A fraction collector's tube bowl is turned by an upright roller shaft that swings in against its wall. Please design the part on the shaft that grips the bowl.

Heights count from the top of the collar on the shaft. The stainless shaft is 7 mm across and straight for 16 mm, then domed. The polypropylene wall begins 1.5 mm up and runs past the shaft's end; its radius is 142 mm. The shaft swings freely toward the bowl and is pressed on with 5 N.

At 270 rpm of the shaft the bowl should turn at 55 to 65 degrees/s. A full bowl needs 0.16 N m, but the drive must slip below 0.7 N m so that a hand can stop it. Expect splashes of buffer. The laboratory changes this part itself, without tools. We need 3,000 a year.

The speed sets the diameter. 270 rpm is 1,620 degrees/s, so 60 at the bowl needs 27 to 1, and 2 × 142 / 27 gives 10.5 mm.

Grip sets the material. Silicone on polypropylene has a friction of about 0.8, so the drive slips at 5 × 0.8 × 0.142 = 0.57 N m. That is above the 0.16 a full bowl needs and below the 0.7 limit. Silicone also stands buffer.

The bore is 6.4 mm, so the sleeve stretches by 9% onto the 7 mm shaft and holds without glue; it can be pulled off by hand. Stretching swells the outside to about 10.9 mm, which makes 62 degrees/s, still inside the band.

It is 15.5 mm long. That ends 0.5 mm short of the dome and leaves 14 mm facing the wall. A plain tube needs no mould: it is cut to length from stock.

CAD program (CadQuery, mm):

```python
"""Drive sleeve."""

import cadquery as cq

SLEEVE_D = 10.5
SLEEVE_BORE = 6.4
SLEEVE_L = 15.5

result = (
    cq.Workplane("XY")
    .circle(SLEEVE_D / 2)
    .circle(SLEEVE_BORE / 2)
    .extrude(SLEEVE_L)
)
```
